- Carries the driven end of a scrubbing roller that turns at 1,000 rpm in dirty water.
- Datum: inner face of a 3 mm end plate, on the roller's axis. Depths run inward.
- The plate has a 19 hole on the axis and three 3.4 holes on a 36 circle. Screws come from outside.
- Inside go two 608 bearings (8 × 22 × 7) and a 10 × 22 × 6 lip seal on the roller's side. The shaft passes through: 10 across in the seal, stepped down to 8 in the bearings.
- The roller begins 7 from the plate. A recess in its end, 33 across, reaches to 23.5.
- A belt pulls the shaft sideways with up to 84 N, 14 outside the datum, before pretension.
- Quantity: 2,000 a year.

Both bearings and the seal are 22 across, so a single bore takes all three: 7 + 7 + 6 = 20 deep. A lip with a 16 opening ends it and keeps the seal in. The end plate, with its smaller hole, holds the bearings from the other side, so no circlip is needed.

The belt overhangs the outer bearing by 17.5, and the bearings are 7 apart. The outer one therefore carries 84 × 24.5 / 7 = 294 N. That asks for a round, square seat more than for strength. I turn the piece from 6061 and cut the flange face and the bore in one chucking.

The barrel is 30 across and 22 long, which leaves 1.5 all round and at the end of the roller's recess. The flange is 44 across and 5 thick, 2 short of the roller. It has three M3 threads. Anodising protects the outside; seat and threads are masked.

The model, in CadQuery:

```python
"""Spindle housing."""

import cadquery as cq

HOUSING_SCREW_R = 18
HOUSING = [(11.5, 0), (22, 0), (22, 5), (15, 5), (15, 21), (14, 22), (8, 22), (8, 20), (11, 20), (11, 0.5)]  # seat for two 608

blank = cq.Workplane("XZ").polyline(HOUSING).close().revolve(360, (0, 0), (0, 1))
holes = cq.Workplane("XY").polarArray(HOUSING_SCREW_R, 90, 360, 3).circle(3 / 2).extrude(6.5)

result = blank.cut(holes)
```
